- Closes the underside of a robot's base and carries a small circuit board inside it.
- Datum: the robot's first axis, on the table face; +x is the rear.
- Seat: roof of a recess, 4 mm above the table. The recess is half round in front (R64.2), straight-sided to x = 131.7, with rear corners of R6.5 and a 1.5 mm radius round its roof. The opening to be closed runs up through that roof: R54 in front, 108 mm wide, to x = 128.9.
- Threads in the seat: M3 at (−58, 0), (10, ±58), (100, ±58). Button heads are 1.65 mm high, and nothing may touch the table.
- Board: M3 fixings at (38, ±26) and (94, ±26), held 8.5 mm above the plate.
- Load: the board's weight and the pull of its leads. Dry indoor air.
- Quantity: 1,500 a year.

This is a flat cover with hardly any load, so it is laser-cut from 1.5 mm DC01 and zinc plated.

The thickness follows from the recess. Of its 4 mm, the plate leaves 2.5 mm, and the 1.65 mm screw heads stay 0.85 mm off the table. A 3 mm plate would put them on it.

The outline is R62.5 in front and ends at x = 130. That is small enough to lie flat inside the 1.5 mm radius round the recess's roof.

Five 3.4 mm holes take the M3 screws. Four 4.2 mm holes take pressed-in standoffs, so the board is fixed from above and no screw heads come through under it.

The part in FreeCAD (millimetres):

```python
"""Floor plate. Origin: on the robot's first axis, on the plate's underside, 2.5 mm above the table."""

import math

import FreeCAD as App
import Part
from FreeCAD import Vector


def both_sides(*spots):
    return [(x, side * y) for x, y in spots for side in (-1, 1)]


def shifted(spots, x, y=0):
    return [(a + x, b + y) for a, b in spots]


CLEAR = {3: 3.4, 4: 4.5, 5: 5.5, 8: 9}
SHEET = 1.5
CLINCH_D = 4.2
FLOOR_R = 62.5
FLOOR_REAR = 130
FLOOR_SCREWS = [(-58, 0), *both_sides((10, 58), (100, 58))]
ENCODER_BOARD_X = 66
ENCODER_BOARD_HOLES = both_sides((-28, 26), (28, 26))
FLOOR_STANDOFFS = shifted(ENCODER_BOARD_HOLES, ENCODER_BOARD_X)


def dee(r, rear, z, corner):
    """A half round in front, run out straight to the rear."""
    x, y = rear - corner, r - corner
    d = corner * math.sqrt(0.5)
    edges = [
        Part.Arc(Vector(0, r, z), Vector(-r, 0, z), Vector(0, -r, z)),
        Part.LineSegment(Vector(0, -r, z), Vector(x, -r, z)),
        Part.Arc(Vector(x, -r, z), Vector(x + d, -y - d, z), Vector(rear, -y, z)),
        Part.LineSegment(Vector(rear, -y, z), Vector(rear, y, z)),
        Part.Arc(Vector(rear, y, z), Vector(x + d, y + d, z), Vector(x, r, z)),
        Part.LineSegment(Vector(x, r, z), Vector(0, r, z)),
    ]
    return Part.Face(Part.Wire([e.toShape() for e in edges]))


def drilled(shape, z, spots, d, depth):
    """Holes down into the shape from height z."""
    return shape.cut([Part.makeCylinder(d / 2, depth, Vector(x, y, z - depth)) for x, y in spots])


plate = dee(FLOOR_R, FLOOR_REAR, 0, 5).extrude(Vector(0, 0, SHEET))
plate = drilled(plate, SHEET, FLOOR_SCREWS, CLEAR[3], SHEET)
plate = drilled(plate, SHEET, FLOOR_STANDOFFS, CLINCH_D, SHEET)

result = plate
Part.show(result)
```
